- Carries the drive for a robot's tool roll from the elbow to the wrist, inside a hollow shaft.
- Datum: rear face of the rear bearing.
- Bearings 6001, bore 12: 0 to 8, and 638 to 646. The front one may slide in its housing.
- Gears, bore 16, each 10 mm wide with a 4 × 4 × 8 key: from 24 (pitch Ø95) and from 617 (pitch Ø60).
- Hollow shaft: 22 mm bore up to 614, turning at another speed. The two must not touch. Its lip seal, for an 18 mm shaft, sits from 35.5 to 38.5.
- The shaft enters from the front.
- 13.3 Nm peak, up to 1,850 rpm. Oil at both ends.
- 1,500 a year.

Stiffness rules here, since the shaft has no support for 638 mm. I fill the bore as far as I dare: Ø20 leaves a 1 mm gap all round. At peak torque the tooth forces bend it with about 8.4 Nm, so it bows 8,400 × 638² / (8 × 210,000 × 7,854) = 0.26 mm, a quarter of the gap.

The long middle stays as bright, tempered bar, and only the ends are turned. From the middle the diameters fall toward both ends, so the rear end passes the hollow shaft and each gear meets a shoulder. Gear seats are ground to Ø16.03 for a press fit, bearing seats to Ø12.01, and the seal runs on a ground land of Ø17.9.

At a key seat about Ø13.5 carries the torque: 16 × 13,300 / (π × 13.5³) = 28 MPa. 42CrMo4 comes tempered, so nothing is hardened and bent afterwards.

The model, in CadQuery:

```python
"""Inner shaft, along z with its front end up. The brief's datum lies at z = 168."""

import cadquery as cq

TIGHT = 0.03  # interference of a gear on its ground seat, and of a large bearing in aluminium
SNUG = 0.01  # interference of a bearing ring, k5; twice this on large shafts and in most housings, N6


def steps(start, *lengths):
    """(radius, height) corners from a start height and (diameter, end height) pairs."""
    heights = [start, *(h for _, h in lengths)]
    return [(d / 2, h) for k, (d, _) in enumerate(lengths) for h in heights[k:k + 2]]


def half_section(outside, lead_in=0.5):
    """The half section of a turned piece, with a lead-in chamfer on every square outer corner."""
    points = outside + [(0, outside[-1][1]), (0, outside[0][1])]
    out = []
    for a, b, c in zip(points[-1:] + points[:-1], points, points[1:] + points[:1]):
        u, v = cq.Vector(b) - cq.Vector(a), cq.Vector(c) - cq.Vector(b)
        if b[0] and u.normalized().cross(v.normalized()).z > 0.99 and min(u.Length, v.Length) > 1.5 * lead_in:
            out += [(round(p.x, 4), round(p.y, 4)) for p in (cq.Vector(b) - u.normalized() * lead_in, cq.Vector(b) + v.normalized() * lead_in)]
        else:
            out.append(b)
    return out


FOREARM = 960
SMALL_KEY = (4, 4, 8, 2.5)  # DIN 6885 A: width, height, length, sunk
WHEEL_6_BORE = 16
TRANSFER_6_BORE = WHEEL_6_BORE
NOSE_X = 176
WHEEL_6_X = 192
WRIST_BACK = -190
TRANSFER_6_X = WRIST_BACK + 15
INNER_SHAFT_D = 20
INNER_LAND_D = 17.9
POCKET_X = -150
CENTRE_BOSS_X = POCKET_X - 4
INNER_SHAFT = half_section(steps(NOSE_X - 8, (12 + SNUG, NOSE_X), (WHEEL_6_BORE + TIGHT, WHEEL_6_X + 10), (INNER_LAND_D, WHEEL_6_X + 18), (INNER_SHAFT_D, FOREARM + TRANSFER_6_X),
                                 (TRANSFER_6_BORE + TIGHT, FOREARM + CENTRE_BOSS_X - 0.5), (12 + SNUG, FOREARM + CENTRE_BOSS_X + 8)))
KEY_SEATS = [(SMALL_KEY, WHEEL_6_BORE, WHEEL_6_X + 5), (SMALL_KEY, TRANSFER_6_BORE, FOREARM + TRANSFER_6_X + 5)]


def key_seat(key, shaft_d, middle):
    width, height, length, sunk = key
    floor = cq.Plane(origin=(shaft_d / 2 - sunk, 0, middle), xDir=(0, 0, 1), normal=(1, 0, 0))
    return cq.Workplane(floor).slot2D(length, width).extrude(height)


piece = cq.Workplane("XZ").polyline(INNER_SHAFT).close().revolve(360, (0, 0, 0), (0, 1, 0))
for key in KEY_SEATS:
    piece = piece.cut(key_seat(*key))

result = piece
```
